A gearmotor turns a pool robot's track wheel through this gear, under water and without grease. Axial zero is a plane 8 mm inside the shaft's end; outwards is positive.
1. Shaft: 7.96 mm, with a flat 3 mm from the axis, from -3.5 to the end at +8. The flat ends in a shoulder.
2. The wheel's internal ring has 94 teeth, module 1.5, 20 degrees, from +0.5 to +8.5. Its axis is 57 mm away.
3. The flange of a plain bush ends at -4, and the wheel's web begins at +8.5.
4. The wheel sees 3 N m rated and 6 N m peak, in both directions.
5. No screw or clip can be reached once the wheel is on.
6. 40,000 a year.

The centre distance fixes the count: 94 - 2 x 57 / 1.5 = 18 teeth. Peak torque here is 6 x 18 / 94 = 1.15 N m, or 85 N on a tooth, and bends its root with about 26 MPa where one tooth carries alone. Acetal carries that for short peaks and runs wet without grease.

The weaker place is the flat. With 2.62 mm half width and 11.5 mm length, its edge sees 3 x 1,150 / (2.62² x 11.5) = 44 MPa. A 3.5 mm hub behind the teeth gives that length; with the 8 mm toothed part alone it would be 63 MPa.

The bore is 7.92 mm, a light press. The shaft's shoulder stops the gear inwards and the wheel's web outwards, so it needs no fastener.

It is injection moulded. A groove 5 mm deep in the outer face leaves about 2 mm under the tooth roots, so the teeth shrink evenly.

CAD program (CadQuery, mm):

```python
"""Pinion."""

import math
import cadquery as cq

DRAFT = 1
PRESS = 0.08  # by which a moulded seat is smaller than what is pressed in
MODULE, BACKLASH, FACE_WIDTH = 1.5, 0.3, 8
PINION_TEETH = 18
PINION_HUB = 3.5
SHAFT_D = 8
FLAT = 3


def polar(r, angle):
    return r * math.cos(math.radians(angle)), r * math.sin(math.radians(angle))


def tan(angle):
    return math.tan(math.radians(angle))


def turned(profile):
    """A profile of (radius, z) revolved about an upright axis."""
    return cq.Workplane("XZ").polyline(profile).close().revolve(360, (0, 0), (0, 1))


def gear_outline(teeth):
    """Involute teeth at 20 degrees, the first on +X."""
    pitch = MODULE * teeth / 2
    base, top, root = pitch * math.cos(math.radians(20)), pitch + MODULE, pitch - MODULE * 1.25

    def involute(r):
        a = math.acos(min(base / r, 1))
        return math.tan(a) - a

    def half(r):
        return math.degrees((math.pi * MODULE - BACKLASH) / (4 * pitch) + involute(pitch) - involute(r))

    start, step = max(root, base), 360 / teeth
    middle = (start + top) / 2
    wire = cq.Workplane("XY").moveTo(*polar(root, half(root) - step))
    for k in range(teeth):
        turn = k * step
        wire = (
            wire.lineTo(*polar(root, turn - half(root)))
            .lineTo(*polar(start, turn - half(start)))
            .threePointArc(polar(middle, turn - half(middle)), polar(top, turn - half(top)))
            .lineTo(*polar(top, turn + half(top)))
            .threePointArc(polar(middle, turn + half(middle)), polar(start, turn + half(start)))
            .lineTo(*polar(root, turn + half(root)))
        )
    return wire.close()


def flat_bore(d, flat, z0, z1):
    """A round with one flat, towards +X."""
    y = math.sqrt((d / 2) ** 2 - flat**2)
    return (
        cq.Workplane("XY", origin=(0, 0, z0))
        .moveTo(flat, -y)
        .lineTo(flat, y)
        .threePointArc((-d / 2, 0), (flat, -y))
        .close()
        .extrude(z1 - z0)
    )


teeth = PINION_TEETH
hub = PINION_HUB

rim = MODULE * (teeth / 2 - 1.25) - 1.9
result = (
    gear_outline(teeth)
    .extrude(FACE_WIDTH)
    .union(turned([(0, 0), (13 / 2 + hub * tan(DRAFT), 0), (13 / 2, -hub), (0, -hub)]))
    .cut(turned([(6.2, 3), (rim - 0.1, 3), (rim, FACE_WIDTH), (6.1, FACE_WIDTH)]))
    .cut(flat_bore(SHAFT_D - PRESS, FLAT, -hub, FACE_WIDTH))
)
```
